This part takes a gearhead's torque, 5.8 N m at peak and often reversing, to a floating ring that drives a wheel shaft up to 0.2 mm out of line. Along the axis from the gearhead's face: an 8 mm shaft ends at 20 mm, with a 12 mm shoulder up to 2.4 mm. Its key is 3 mm wide, stands 5.2 mm from the axis and runs from 6 to 16 mm. The ring, 23.5 mm across with a 14.5 mm bore, lies from 4.4 to 6.4 mm. Toward the gearhead it has a tongue 4.92 mm wide and 1.8 mm high, square to the key's direction. Beyond the ring, a turning socket of 14.5 mm bore reaches 21 mm; around it all is a bore of 24.5 mm. The yearly need is 1,200.

Two jobs set the shape: a long grip on the key and a wide flange for the tongue. A sleeve of 14 mm passes through the ring with 0.25 mm all round, which covers the offset. It is 15 mm long, so it covers the whole key. At peak the key presses with 5800 / 4.6 / (1.2 x 7) = 150 MPa, which calls for steel; C45 carries it.

The flange is 23.5 mm across and 2 mm thick. One slot right across would cut it into halves, so two 5 mm slots come in from the rim and stop 5.3 mm from the axis, 1.3 mm short of the bore. Their R1.25 corners spread the reversing stress and still lie clear of the tongue's inner ends.

The dog is turned and reamed from bar. The keyway is broached right through and leaves 1.6 mm of sleeve above it; the slots are milled.

The model, in FreeCAD:

```python
"""Coupling dog. z runs away from the gearhead, from the flange's back, which rests on the shaft's shoulder 2.4 mm from the gearhead's face."""

import FreeCAD as App
import Part
from FreeCAD import Vector

MOTOR_SHAFT = 8
MOTOR_KEY = 3
MOTOR_KEYWAY_R = 5.4
COUPLING_D = 23.5
DOG_D, DOG_FLANGE_T, DOG_L = 14, 2, 15
SLOT_W = 5
DOG_SLOT_DEEP = 2.2
DOG_SLOT_ROOT, DOG_SLOT_R = 5.3, 1.25  # the dog's two slots stop short of its bore, so that its flange stays one ring
LEAD_IN = 0.5

flange = Part.makeCylinder(COUPLING_D / 2, DOG_FLANGE_T)
body = Part.makeCylinder(DOG_D / 2, DOG_L - LEAD_IN)
tip = Part.makeCone(DOG_D / 2, DOG_D / 2 - LEAD_IN, LEAD_IN, Vector(0, 0, DOG_L - LEAD_IN))
dog = flange.multiFuse([body, tip]).removeSplitter()

bore = Part.makeCylinder(MOTOR_SHAFT / 2, DOG_L)
bore_lead_in = Part.makeCone(MOTOR_SHAFT / 2 + LEAD_IN, MOTOR_SHAFT / 2, LEAD_IN)
dog = dog.cut(bore).cut(bore_lead_in)

keyway = Part.makeBox(MOTOR_KEYWAY_R, MOTOR_KEY, DOG_L, Vector(0, -MOTOR_KEY / 2, 0))  # keyway, right through
dog = dog.cut(keyway)

# slots for the ring's tongue
slot = Part.makeBox(SLOT_W, COUPLING_D, DOG_SLOT_DEEP, Vector(-SLOT_W / 2, DOG_SLOT_ROOT, 0))
slot = slot.makeFillet(DOG_SLOT_R, [e for e in slot.Edges if e.BoundBox.ZLength > DOG_SLOT_DEEP / 2])
dog = dog.cut(slot).cut(slot.rotated(Vector(0, 0, 0), Vector(0, 0, 1), 180))

result = dog.removeSplitter()
Part.show(result)
```
